The moving table of a ball-screw axis carries 88 kg of tooling and passes on 718 N of thrust. With x from the centre, y from its mid-length and z from the bed, in mm: tooling sits at z 78 on M6 at x ±61.5, y ±35 and ±61, with 6 mm dowels at y 0; four guide blocks 34 wide hold it at z 44, x ±38, y −39 and 24, by M4 on 26 × 26; the nut (body 28 × 37, six M5 on 38, flange flats 40) seats at y 52.5, z 36; a flag needs M5 at y ±25, z 61 on a side. A fixed roof covers it, 110 wide outside and 100 inside, skirts down to z 61, ribs at z 69.5; base walls, 116 apart inside, end at z 48, and the base's floor between the rails is at z 7. Towards the motor it runs over a housing 40 wide and up to z 56, where a rubber stop, 32 wide, z 11 to 52, meets it at y 12.5 with up to 9.8 kN. At its motor end the housing widens to a flange 68 wide and up to z 48, with root radii of 5.5 mm; when the stop is squeezed, the table's end comes in between these radii, to 2 mm from the flange, and must touch neither. Yearly need: 1,500.

The tooling lies above the roof and the guide blocks below it, so the table has to reach out through the 13 mm gap between roof and base walls. Its arms fill z 50 to 59.5, which leaves 2 mm below and 1.5 mm above. Outside the roof they rise as wings 11 mm wide, 1 mm clear of it.

That section is constant, so I extrude it in 6063-T6 with the nut's boss running through, saw it to 140 mm and mill the rest. A tunnel 42 mm wide and up to z 58 passes over the housing and leaves 10 mm of metal above it, except in the 15.5 mm nearest the motor, which are open at the top.

The boss is 40 mm wide, like the nut's flange, and its flat back at y 12.5 meets the whole rubber stop. The nut's bore is 28.3 mm, so the nut can find the screw's axis before it is tightened. A lip 3 mm deep along one side lines up the blocks of one rail.

The model, in build123d:

```python
"""Carriage. Built about the middle of its length, with heights from the underside of the base."""

from math import cos, radians, sin
from build123d import *

axis_z = 36
carriage_length = 140
lead_in = 0.3
mill_r, die_r = 6.5, 0.5  # in milled corners; in the corners of extruded sections
floor_z = 7
seat_z = 16
rail_x = 38
block_width = 34
block_height = 28
block_holes = 26
block_ys = (-39, 24)  # from the carriage's middle
block_top = seat_z + block_height
nut_d = 28
nut_length = 37
nut_flats = 40
nut_circle = 38
nut_holes = [(nut_circle / 2 * sin(radians(a)), nut_circle / 2 * cos(radians(a))) for a in (-45, 0, 45, 135, 180, 225)]
wing_in, wing_out, wing_top, wing_bottom = 56, 67, 78, 50
wing_x = (wing_in + wing_out) / 2
wing_threads, wing_thread_depth, wing_pin_d, wing_pin_depth = (-61, -35, 35, 61), 12, 6, 10
wing_screws = [(side * wing_x, y) for side in (1, -1) for y in wing_threads]
wing_pins = [(side * wing_x, 0) for side in (1, -1)]
wing_chamfer, wing_heel = 0.5, 1
side_hole_y, side_hole_z, side_hole_depth = 25, 61, 7  # for the sensor flag, on either wing
inner_seat_z, outer_seat_z = 59.5, 51.5  # under the heads of the blocks' screws
saddle_top, saddle_flat, saddle_x, saddle_edge_z, neck_z = 68, 36, 48.5, 65, 59.5
lip_width, lip_height = 2, 3  # datum for the blocks of one rail
leg_x = rail_x + block_width / 2
tunnel_half, tunnel_z, tunnel_flare, notch_y = 21, 58, 5, -54.5  # clears the bearing housing and the swollen bumper
scallop_width, scallop_y, scallop_z = 15, 50, 47  # room for a grease gun at the far blocks' nipples
boss_y0, boss_y1 = 12.5, 52.5  # faces of the nut boss
anvil_z, anvil_r = floor_z + 1.5, 2  # lower edge and corners of the boss, whose back squeezes the rubber stop
nut_seat_d = nut_d + 0.3  # the nut finds the screw's axis before it is tightened
nut_seat_depth, screw_way_d, nut_thread = nut_length + 0.5, 18, 12
block_screws = [(side * (rail_x + way * block_holes / 2), y + along * block_holes / 2, z)
                for way, z in ((-1, inner_seat_z), (1, outer_seat_z)) for side in (1, -1) for y in block_ys for along in (1, -1)]
METRIC = {3: (0.5, 3.4, 6), 4: (0.7, 4.5, 7.5), 5: (0.8, 5.5, 9.5), 6: (1, 6.6, 11)}
TAP_ROOM = 2.5  # pitches of drilled hole under a blind thread
UP = (Align.CENTER, Align.CENTER, Align.MIN)
DOWN = (Align.CENTER, Align.CENTER, Align.MAX)
FORWARD = Rot(-90, 0, 0)  # a piece's z points along the travel
RIGHT = Rot(0, 90, 0)
LEFT = Rot(0, -90, 0)


def across(y):
    """The cross-section at y, drawn in x and z. It faces the motor."""
    return Plane.XZ.offset(-y)


def both_sides(half):
    """A whole outline from the corners of its right half."""
    return [*half, *[(-x, z) for x, z in reversed(half)]]


def at_height(z, places):
    return [(x, y, z) for x, y in places]


def corners_at(sketch, x, z):
    """The two corners of a symmetric sketch at -x and x."""
    return [v for v in sketch.vertices() if abs(abs(v.X) - x) < 0.01 and abs(v.Y - z) < 0.01]


def hole(d, depth):
    """A hole down from each current location."""
    Cylinder(d / 2, depth, align=DOWN, mode=Mode.SUBTRACT)


def tapped(d, depth):
    """A blind tapped hole."""
    pitch = METRIC[d][0]
    hole(d, depth)
    hole(d - pitch, depth + TAP_ROOM * pitch)


def bore(d, depth):
    """A seat with a lead-in."""
    hole(d, depth)
    Cone(d / 2, d / 2 + lead_in, lead_in, align=DOWN, mode=Mode.SUBTRACT)


end = carriage_length / 2
with BuildPart() as carriage:
    with BuildSketch(across(-end)) as section:
        Polygon(*both_sides([
            (leg_x + lip_width, block_top), (leg_x + lip_width, wing_bottom), (wing_out, wing_bottom), (wing_out, wing_top),
            (wing_in, wing_top), (wing_in, neck_z), (saddle_x, neck_z), (saddle_x, saddle_edge_z), (saddle_flat, saddle_top)]), align=None)
        chamfer(corners_at(section, wing_out, wing_bottom), wing_heel)
        chamfer(corners_at(section, wing_out, wing_top) + corners_at(section, wing_in, wing_top), wing_chamfer)
        for x, z in ((leg_x + lip_width, wing_bottom), (wing_in, neck_z), (saddle_x, neck_z), (saddle_x, saddle_edge_z)):
            fillet(corners_at(section, x, z), die_r)
        with Locations((-leg_x, block_top)):
            Rectangle(lip_width, lip_height, align=(Align.MAX, Align.MAX))
    extrude(amount=-carriage_length)
    with BuildSketch(across(boss_y0)):  # nut boss, as wide as the nut's flange; its near face meets the bumper
        with Locations((0, anvil_z)):
            RectangleRounded(nut_flats, tunnel_z - anvil_z, anvil_r, align=(Align.CENTER, Align.MIN))
    extrude(amount=boss_y0 - boss_y1)
    for y, ceiling in ((boss_y0, tunnel_z), (notch_y, saddle_top)):  # passes over the housing; open at the motor's end, for a key to the set screw of the ball screw's locknut
        with BuildSketch(Plane.XY.offset(block_top)):
            with Locations((0, y)):
                RectangleRounded(2 * tunnel_half, carriage_length, mill_r, align=(Align.CENTER, Align.MAX))
        extrude(amount=ceiling - block_top, mode=Mode.SUBTRACT)
    with BuildSketch(Plane.XY.offset(block_top)):  # the tunnel's mouth clears the roots of the housing's flange
        Polygon(*both_sides([(tunnel_half + tunnel_flare, -end), (tunnel_half, tunnel_flare - end)]), align=None)
    extrude(amount=tunnel_z - block_top, mode=Mode.SUBTRACT)
    with BuildSketch(Plane.XY.offset(block_top)):
        with Locations(*[(side * rail_x, end) for side in (1, -1)]):
            RectangleRounded(scallop_width, 2 * (end - scallop_y), mill_r)
    extrude(amount=scallop_z - block_top, mode=Mode.SUBTRACT)
    with Locations((0, end, block_top)):  # open round the nut's flange, and ahead of its nipple
        Box(2 * tunnel_half, 2 * (end - boss_y1), saddle_top, align=UP, mode=Mode.SUBTRACT)
    with Locations(Pos(0, boss_y1, axis_z) * FORWARD):  # ball nut 16
        bore(nut_seat_d, nut_seat_depth)
        hole(screw_way_d, boss_y1 - boss_y0)
        with Locations(*nut_holes):
            tapped(5, nut_thread)
    with Locations(*block_screws):  # square block 15
        hole(METRIC[4][1], saddle_top - block_top)
        Cylinder(METRIC[4][2] / 2, wing_top - block_top, align=UP, mode=Mode.SUBTRACT)
    # Tooling face: eight M6 and two 6 H7
    with Locations(*at_height(wing_top, wing_screws)):
        tapped(6, wing_thread_depth)
    with Locations(*at_height(wing_top, wing_pins)):
        bore(wing_pin_d, wing_pin_depth)
    with Locations(*[Pos(side * wing_out, y, side_hole_z) * way for side, way in ((1, RIGHT), (-1, LEFT)) for y in (side_hole_y, -side_hole_y)]):
        tapped(5, side_hole_depth)

result = carriage.part
```
